An oil tank with 5 mm steel walls carries a level gauge on its rear wall. The gauge's foot is 40 × 164 mm, with its corners rounded to 16, and is held by two hollow M10 bolts, 127 mm apart, one above the other. Oil reaches the glass through these bolts, and they stand 11 mm out of the back of the foot. The wall has a 12 mm hole behind each. Provide what the bolts screw into; it must not leak, and the gauge must seat flat. The tank works underground, where mine water splashes it, and 40 tanks are built a year.

Five millimetres of wall would hold only three turns of an M10 thread, too few for a joint that must stay oil-tight. I put a pad of 12 mm S235 on the wall and weld it all round, so the only ways out are the two threads, which the bolts' own washers seal.

The bolts go in by 11, a little more than their diameter, and end just short of the wall. Oil then passes through the wall's 12 mm holes into their bores.

The pad is 44 × 172. That is 2 wider than the gauge at each side and 4 longer at each end, so the whole foot has a flat seat. The corners are rounded to 12, and the weld runs round them without a stop. It is laser cut and then tapped.

The pad's threads are 127 apart, 63.5 either side of the middle, just as the gauge's bolts are. At 128, only 1 more, the bolts would bind or sit askew on their washers.

The part in CadQuery (millimetres):

```python
"""Gauge pad."""

import cadquery as cq

SIDES = (-1, 1)  # lower, upper: y runs up the wall

BOSS_T = 12
LEVEL_SCREWS = [(0, side * 63.5) for side in SIDES]  # 127 apart, as the gauge's bolts

result = (
    cq.Workplane("XY")
    .rect(44, 172)
    .extrude(BOSS_T)
    .edges("|Z")
    .fillet(12)
    .faces(">Z")
    .workplane(origin=(0, 0, BOSS_T))
    .pushPoints(LEVEL_SCREWS)
    .hole(10)
)
```
